Inner half of a survey drone's right aileron; an outer half is bonded to its end at u = 322. Here u runs outboard along the hinge axis.

- Continue the wing's section: the upper surface is 2 mm above the axis. The lower one is 13 mm below it at u = 0 and 10.5 mm at u = 322. The trailing edge is 55 and 45 mm aft.
- Turn 20° each way. The wing's edge stands 2.3 mm ahead of the axis.
- Take flat hinges at u = 15, 126 and 300, with leaves 12 × 12 × 1.3 mm sloping 8° and 3 mm barrels. The hinge at 126 locates the aileron. The others must allow 1.8 mm of slide each way, because the carbon-lined wing hardly expands.
- Take a control horn at u = 106, held by an M2 screw 8 mm aft of the axis and seated 12 mm below it. Air load brings 0.35 N m.
- −10 to 45 °C; 100 a year; pieces up to 400 mm can be printed.

A hollow, tapering surface with slots and a screw post suits powder printing in PA12, and half an aileron fits the printer.

The walls are 1 mm. The inboard end is closed, while the end at u = 322 stays open, so powder can be emptied out and the outer half can plug in.

A 3.8 mm round nose runs along the axis. Below it the front face slopes back by 18°. At the deepest place, with the trailing edge 20° down, that leaves about 1.8 mm to the wing's edge.

The print is solid around each hinge leaf, with a 1.6 mm slot for leaf and glue. The barrel's cut-out is 12.6 mm wide at u = 126 and 16.2 mm at the other two, which gives them room to slide.

The horn's pull goes into a 7 mm post that joins both skins, so the screw can't squeeze the hollow flat.

The part in CadQuery (millimetres):

```python
"""Right inner aileron. The origin is on the hinge axis at u = 0; u runs along -X, Y aft and Z up."""

import math
import cadquery as cq

BOND = 0.15
SEAM = 0.3  # gap between pieces that come apart
Z = cq.Vector(0, 0, 1)
JOINT_X, TIP_X = 447, 1290
OUTER_ROWS = [(JOINT_X, -107, 100, 26), (TIP_X, -114, 20, 17)]  # x, leading edge, trailing edge, thickness
CAMBER = 0.16  # of the thickness
TRAILING = 1.0  # thickness of the trailing edges
PRINT_WALL = 1.0
CLEAR = {2: 2.4}
AILERON_HINGE = ((457, 44), (1100, 3))
KNUCKLE_R = 2
BEVEL = 18
HINGE_W = 12
LEAF_L = 12
LEAF_T = 1.3
BARREL_D = 3
AILERON_LEAVES = ((15, 126, 300), 8)
HINGE_FLOAT = 1.8  # end play each way: the nylon ailerons grow with warmth, and the carbon wing doesn't
AILERON_FLOATS = (True, False, True)
AILERON_HORN = 106
HORN_SCREW_Y = 8
HORN_TOP = 1.2
HORN_SEAT = -12


def between(rows, at):
    """The sizes at a station on the straight line through two rows."""
    a, b = rows
    return [p + (q - p) * (at - a[0]) / (b[0] - a[0]) for p, q in zip(a[1:], b[1:])]


def foil_z(s, side, thick):
    """Height of the upper (1) or lower (-1) surface of a NACA four-digit section at the share s of its chord."""
    half = 5 * thick * (0.2969 * math.sqrt(s) - 0.126 * s - 0.3516 * s ** 2 + 0.2843 * s ** 3 - 0.1036 * s ** 4) + s * TRAILING / 2
    return CAMBER * thick * (1 - ((s - 0.4) / (0.4 if s < 0.4 else 0.6)) ** 2) + side * half


def foil_points(lead, trail, thick, side, wall=0.0, upto=1.0):
    """(y, z) along one surface from the leading edge aft, one wall under it."""
    spot = lambda s: cq.Vector(lead + s * (trail - lead), foil_z(s, side, thick), 0)
    points = [(lead + wall, 0.0)]
    for k in range(1, 19):
        s = upto * (1 - math.cos(math.pi * k / 36))
        way = (spot(s + 1e-4) - spot(s - 1e-4)).normalized()
        points.append((spot(s).x + side * wall * way.y, spot(s).y - side * wall * way.x))
    return points


def foil_curve(x, points):
    return cq.Edge.makeSpline([cq.Vector(x, y, z) for y, z in points], parameters=list(range(len(points))))


def foil(x, lead, trail, thick, wall=0.0):
    """A whole section; with a wall, the room inside, which stops where it gets too thin."""
    upto = 1 - (2 * wall + 0.6) / (2.3 * thick) if wall > 0 else 1
    upper, lower = (foil_points(lead, trail, thick, side, wall, upto) for side in (1, -1))
    end = cq.Edge.makeLine(cq.Vector(x, *upper[-1]), cq.Vector(x, *lower[-1]))
    return cq.Wire.assembleEdges([foil_curve(x, upper), end, foil_curve(x, lower[::-1])])


def wing_z(x, y, side):
    lead, trail, thick = between(OUTER_ROWS, x)
    return foil_z((y - lead) / (trail - lead), side, thick)


def hinge_frame(ends):
    """A hinge line close under the upper surface: its frame and its length."""
    a, b = (cq.Vector(x, y, wing_z(x, y, 1) - KNUCKLE_R) for x, y in ends)
    along = (b - a).normalized()
    return cq.Plane(a, along, Z - along * along.z), (b - a).Length


AILERON, AILERON_L = hinge_frame(AILERON_HINGE)


def aileron_panel(wall=0.0):
    """The straight-tapered outer wing, in the hinge's frame."""
    panel = cq.Solid.makeLoft([foil(x, *between(OUTER_ROWS, x), wall) for x in (JOINT_X, TIP_X)])
    return AILERON.toLocalCoords(panel)


length = AILERON_L / 2  # two bonded lengths fit the printer
reach = 30 * math.tan(math.radians(BEVEL))
places, slope = AILERON_LEAVES

# hollow, with solid blocks around the hinges
blocks = (
    cq.Workplane("XY")
    .pushPoints([(x, 0) for x in places])
    .box(HINGE_W + 4, 2 * (LEAF_L - 1), 100)
)
room = (
    cq.Workplane("XY")
    .box(length, 85, 80, centered=(False, False, True))
    .translate((1.5, 5, 0))
    .cut(blocks)
    .intersect(aileron_panel(PRINT_WALL))
)

# the part of the panel behind its hinge, with a bevel below it
surface = (
    cq.Workplane("YZ")
    .polyline([(0, 0), (reach, -30), (90, -30), (90, 10), (0, 10)])
    .close()
    .extrude(length)
    .intersect(aileron_panel())
    .cut(room)
)

# knuckle, and a post for the horn
knuckle = cq.Workplane("YZ").circle(KNUCKLE_R - 0.1).extrude(length)
post = cq.Workplane("XY", origin=(AILERON_HORN, HORN_SCREW_Y, HORN_SEAT)).circle(3.5).extrude(HORN_TOP - HORN_SEAT)
screw = cq.Workplane("XY", origin=(AILERON_HORN, HORN_SCREW_Y, -20)).circle(CLEAR[2] / 2).extrude(25)
head = cq.Workplane("XY", origin=(AILERON_HORN, HORN_SCREW_Y, HORN_TOP)).circle(3).extrude(5 - HORN_TOP)
surface = surface.union(knuckle).union(post).cut(screw).cut(head)

# slots for the hinges; the leaves lie along the skin
for x, floating in zip(places, AILERON_FLOATS):
    barrel = (
        cq.Workplane("XY")
        .box(HINGE_W + 2 * (SEAM + floating * HINGE_FLOAT), 5 + BARREL_D / 2 + SEAM, 8, centered=(True, False, True))
        .translate((0, -5, 0))
    )
    # room for the moving leaf and its glue
    leaf = cq.Workplane("XY").box(HINGE_W + 2 * BOND, LEAF_L + 1, LEAF_T + 2 * BOND, centered=(True, False, True))
    for slot in (barrel, leaf):
        surface = surface.cut(slot.rotate((0, 0, 0), (1, 0, 0), -slope).translate((x, 0, 0)))

result = surface.mirror("YZ")
```
